A tug on a lamp head's mains cord must not reach its terminals, so this part holds the cord's sheath, 6 mm across, against a flat plastic wall 7 mm thick. Seen from the part's middle, the cord leaves an opening 6 mm below and its sheath ends 8 mm above; the wall has 2.3 mm pilot holes for ST2.9 tapping screws 7.5 mm to each side, and a cover leaves 41 mm of height. It works indoors beside live 230 V parts, shaded from the lamps, and ten are needed a year.

The part is a bridge over the cord, drawn down by two screws until its feet meet the wall. That makes the squeeze a matter of size and not of how hard someone tightens.

The channel is 7 mm wide and 5.6 mm high. Two ribs across it, each 0.8 mm high, leave 4.8 mm, so the 6 mm sheath is pressed in by 1.2 mm at two places. How much pull that holds is to be tested.

The block is 23 × 8 × 10 mm. Its 8 mm length fits between the opening and the sheath's end. Each 3.4 mm screw hole has 2.3 mm of wall towards the channel and as much outside. Over the cord 4.4 mm remain to carry the bending, and a 16 mm screw still enters the wall by 6 mm.

Flame-retardant ABS suits a place beside mains terminals. It is printed solid on its back, so the ribs need no support.

The model, in CadQuery:

```python
"""Cord grip. A bridge that two screws draw down on the plastic wall, at z = 0; the cord runs up along +y."""

import cadquery as cq

CLEAR = {3: 3.4, 4: 4.5, 5: 5.5}  # clearance holes
GRIP_L, GRIP_W, GRIP_H, GRIP_SCREW_X, GRIP_GAP, GRIP_RIB = 23, 8, 10, 7.5, 5.6, 0.8  # its two ribs squeeze the cord from 6 to 4.8
CORD_D = 6
LOW = (True, True, False)

passage = cq.Workplane("XY").box(CORD_D + 1, GRIP_W, GRIP_GAP, centered=LOW)
ribs = (
    cq.Workplane("XY", origin=(0, 0, GRIP_GAP - GRIP_RIB))
    .pushPoints([(0, s * GRIP_W / 4) for s in (-1, 1)])
    .box(CORD_D + 1, 2 * GRIP_RIB, GRIP_RIB, centered=LOW)
)

grip = (
    cq.Workplane("XY")
    .box(GRIP_L, GRIP_W, GRIP_H, centered=LOW)
    .edges("|Z")
    .fillet(1)
    .cut(passage)
    .union(ribs)
    .faces(">Z")
    .workplane(origin=(0, 0, 0))
    .rarray(2 * GRIP_SCREW_X, 1, 2, 1)
    .hole(CLEAR[3])
)

result = grip
```
